Three motor leads cross from a speed controller's sealed cover into the motor's housing on each arm of a drone, and spray must not follow them. The part seals them in the cover and keeps them off the housing's metal edge. Heights are from the arm's axis, distances from the rotor's. The cover's end wall, 2 mm thick and about 60 mm out, has a notch 22 mm wide at its foot, from a gasket at 26.4 mm up to 45 mm, with sides that lean in by 2 degrees. The housing's wall, from 53 to 55 mm out, has an open notch 20 mm wide with its floor at 36.5 mm. The leads are 4.5 mm thick, 6 mm apart and 40.5 mm up. The motor shakes and gets warm. The yearly need is 720.

Two notches of different width and height lie within 10 mm of each other, so one stepped block of rubber can fill both. EPDM takes the warmth, water and shaking. The step and three bores rule out cutting it from sheet, and I mould it. The mould opens along the leads, so the bores and both outlines come straight out.

The large end is 7 mm long and spans the cover's wall. It stands on the gasket and follows the notch's 2 degree lean, with 0.3 mm of squeeze at the sides and top. The lean wedges it tighter as the cover is screwed down.

The small end is 5 mm long, 20.6 mm wide and 8.5 mm high. It reaches through the housing's wall and past both of its edges, so no lead touches metal. The bores have the leads' own 4.5 mm, with 1.5 mm of rubber between them.

CAD program (CadQuery, mm):

```python
"""Phase bush. Seals the phase leads in the cover's notch, and lines the notch in the motor's housing. Its z runs along the arm toward the rotor, from the step, which lies 56 mm from the rotor's axis; its y is the height above the arm's axis."""

from math import radians, tan
import cadquery as cq

FEED_D = 4.5
PHASE_Z, PHASE_YS, PHASE_NOTCH = 40.5, (-6, 0, 6), (20, 36.5)  # the notch's width and floor
TRAY_Z = 22
TRAY_T = 3
TRAY_TOP = TRAY_Z + TRAY_T
COVER_NOTCH = (22, 45)
COVER_FOOT = (6, 1.4)
BOOT_X = (-63, -56, -51)
BOOT_SQUEEZE = 0.3
COVER_Z = TRAY_TOP + COVER_FOOT[1]

(width, top), (neck, floor) = COVER_NOTCH, PHASE_NOTCH
foot, lean = width / 2 + BOOT_SQUEEZE, (top - COVER_Z) * tan(radians(2))
bush = (
    cq.Workplane("XY")
    .polyline([(-foot, COVER_Z), (foot, COVER_Z), (foot - lean, top + BOOT_SQUEEZE), (lean - foot, top + BOOT_SQUEEZE)])
    .close()
    .extrude(BOOT_X[0] - BOOT_X[1])
    .moveTo(0, (floor + top) / 2)
    .rect(neck + 2 * BOOT_SQUEEZE, top - floor)
    .extrude(BOOT_X[2] - BOOT_X[1])
    .faces(">Z")
    .workplane(origin=(0, 0, 0))
    .pushPoints([(y, PHASE_Z) for y in PHASE_YS])
    .hole(FEED_D)
)

result = bush
```
